In a toy robot, a cross shaft at shoulder height also turns the head. The part needed here takes the motion from that shaft to the upright neck gear.

Distances run along the shaft from the point where the two axes cross at 90°.
- Neck gear: 20 teeth, module 0.8, 20° pressure angle, no profile shift, face 3.5 mm; same speed
- Shaft: 3 mm square steel bar, pushed through from the crossing outward, and on to an arm
- Spacer on the shaft: ends at 6.4 mm
- Frame wall: inner face at 13.8 mm, outer at 15.3 mm, with a bearing hole Ø7.2; it takes the thrust
- Torque to the neck: 0.07 N m at most, 29 rpm, both ways
- Greased for life; 60,000 a year

Equal speed at a right angle makes this a 20-tooth mitre gear. At a mean radius of 6.8 mm, 0.07 N m gives 10 N on a tooth, which acetal carries easily on a 3.5 mm face. It is injection moulded, and the teeth need no finishing.

The gear is its own bearing: a 7 mm journal runs in the frame, so the square bar needs no round seat. A shoulder at 13.75 mm stands 0.05 mm off the wall. The teeth push the gear that way, and more play there would open the mesh.

The bore is 3.08 mm square and slides on the bar, so spacer and wall set the gear's place and no press fit is needed. Its mouth flares to 3.7 mm on the side from which the bar comes.

The model, in build123d:

```python
"""Mitre gear."""

from functools import cache
from math import acos, atan2, cos, degrees, hypot, pi, radians, sin, tan
from build123d import *

CORE_DRAFT = 0.6  # side of the hub behind the teeth, degrees
BAR = 3
BAR_SLIDE = 0.08
MODULE = 0.8
BACKLASH = 0.17
SPUR_ADDENDUM, BEVEL_ADDENDUM = 0.9, 1
THRUST_PLAY = 0.05
MITRE_TEETH, MITRE_FACE, MITRE_FRONT, MITRE_BACK = 20, 3.5, 6.4, 9.6
JOURNAL_D = 7
FRAME_X = 15.3
FRAME_WALL = 1.6


def lean(height, angle=CORE_DRAFT):
    """How far a drafted face leans over that height."""
    return abs(height) * tan(radians(angle))


def polar(radius, angle):
    return radius * cos(radians(angle)), radius * sin(radians(angle))


def section(*points, plane=Plane.XZ):
    """A closed outline through points; on XZ they are radius and height."""
    with BuildSketch(plane) as sketch:
        with BuildLine():
            Polyline(*points, close=True)
        make_face()
    return sketch.sketch


PRESSURE_ANGLE = radians(20)


def flank(module, teeth, shift, addendum=SPUR_ADDENDUM):
    """Radius and half the tooth's angle, at the root and at three places up the involute."""
    pitch = module * teeth / 2
    base, root, tip = pitch * cos(PRESSURE_ANGLE), pitch + module * (shift - 1.25), pitch + module * (shift + addendum)
    involute = lambda angle: tan(angle) - angle
    at_base = (pi / 2 + 2 * shift * tan(PRESSURE_ANGLE) - BACKLASH / 2) / teeth + involute(PRESSURE_ANGLE)
    start = max(base, root + module / 5)
    rows = [(r, degrees(at_base - involute(acos(min(base / r, 1))))) for r in (start, (start + tip) / 2, tip)]
    return [(root, rows[0][1] * (1 + 0.1 * (start - root) / module)), *rows]


def bevel(teeth, mate, shift):
    """Cone angle, cone distance, and radius and height of the tips at the outer end, for a bevel gear whose apex is the origin."""
    cone, distance = atan2(teeth, mate), MODULE * hypot(teeth, mate) / 2
    addendum = MODULE * (shift + BEVEL_ADDENDUM)
    return cone, distance, distance * sin(cone) + addendum * cos(cone), distance * cos(cone) - addendum * sin(cone)


def bevel_gap(teeth, mate, shift, face):
    """The gap between two bevel teeth, on +X: the involute of the back cone, drawn toward the apex."""
    cone, distance, _, _ = bevel(teeth, mate, shift)
    virtual, line = teeth / cos(cone), Vector(sin(cone), 0, cos(cone))
    rows = flank(MODULE, virtual, shift, BEVEL_ADDENDUM)
    rows.append((rows[-1][0] + MODULE / 3, rows[-1][1] * 0.6))

    def outline(size):
        points = [[Vector(*polar(r * cos(cone), side * (180 / virtual - half) / cos(cone)), distance / cos(cone) - r * sin(cone)) for r, half in rows] for side in (1, -1)]
        a, b = ([point * (size / point.dot(line)) for point in side] for side in points)
        return Wire([Edge.make_line(b[0], a[0]), Edge.make_line(a[0], a[1]), Edge.make_three_point_arc(*a[1:4]), Edge.make_line(a[3], a[4]), Edge.make_line(a[4], b[4]),
                     Edge.make_line(b[4], b[3]), Edge.make_three_point_arc(*b[3:0:-1]), Edge.make_line(b[1], b[0])])

    return Solid.make_loft([outline(distance - face - 1.5), outline(distance + 2.5)], ruled=True)


def bar_bore(across, mouth, end, lead=0.5):
    """Takes the square bar between parallel flats; its mouth flares over the length lead."""
    way = 1 if end > mouth else -1
    with BuildPart() as bore:
        with BuildSketch(Plane.XY.offset(mouth)):
            Rectangle(across, across)
        extrude(amount=end - mouth)
        with BuildSketch(Plane.XY.offset(mouth)):
            Rectangle(across + 0.6, across + 0.6)
        with BuildSketch(Plane.XY.offset(mouth + way * lead)):
            Rectangle(across, across)
        loft()
    return bore.part


FRAME_INSIDE = FRAME_X - FRAME_WALL + 0.1
THRUST_STOP = FRAME_INSIDE - THRUST_PLAY


def gear_journal(start, stop):
    """A hub from that height: thrust face at stop, and the journal that runs in the frame."""
    r = JOURNAL_D / 2
    with BuildPart() as hub:
        revolve(section((0, start), (r + 0.9 + lean(stop - start), start), (r + 0.9, stop), (r, stop), (r, FRAME_X - 0.4), (r - 0.3, FRAME_X - 0.1), (0, FRAME_X - 0.1)), Axis.Z)
    return hub.part


@cache
def mitre_blank():
    _, distance, tip_r, tip_z = bevel(MITRE_TEETH, MITRE_TEETH, 0)
    inner = 1 - MITRE_FACE / distance
    with BuildPart() as gear:
        revolve(section((0, MITRE_FRONT), (tip_r * inner - 1.3, MITRE_FRONT), (tip_r * inner, tip_z * inner), (tip_r, tip_z), (tip_r, MITRE_BACK), (0, MITRE_BACK)), Axis.Z)
        with PolarLocations(0, MITRE_TEETH, start_angle=180 / MITRE_TEETH):
            add(bevel_gap(MITRE_TEETH, MITRE_TEETH, 0, MITRE_FACE), mode=Mode.SUBTRACT)
        add(gear_journal(MITRE_BACK, THRUST_STOP))
    return gear.part


@cache
def make_mitre_gear():
    with BuildPart() as gear:
        add(mitre_blank())
        add(bar_bore(BAR + BAR_SLIDE, MITRE_FRONT, FRAME_X), mode=Mode.SUBTRACT)
    return gear.part


result = make_mitre_gear()
```
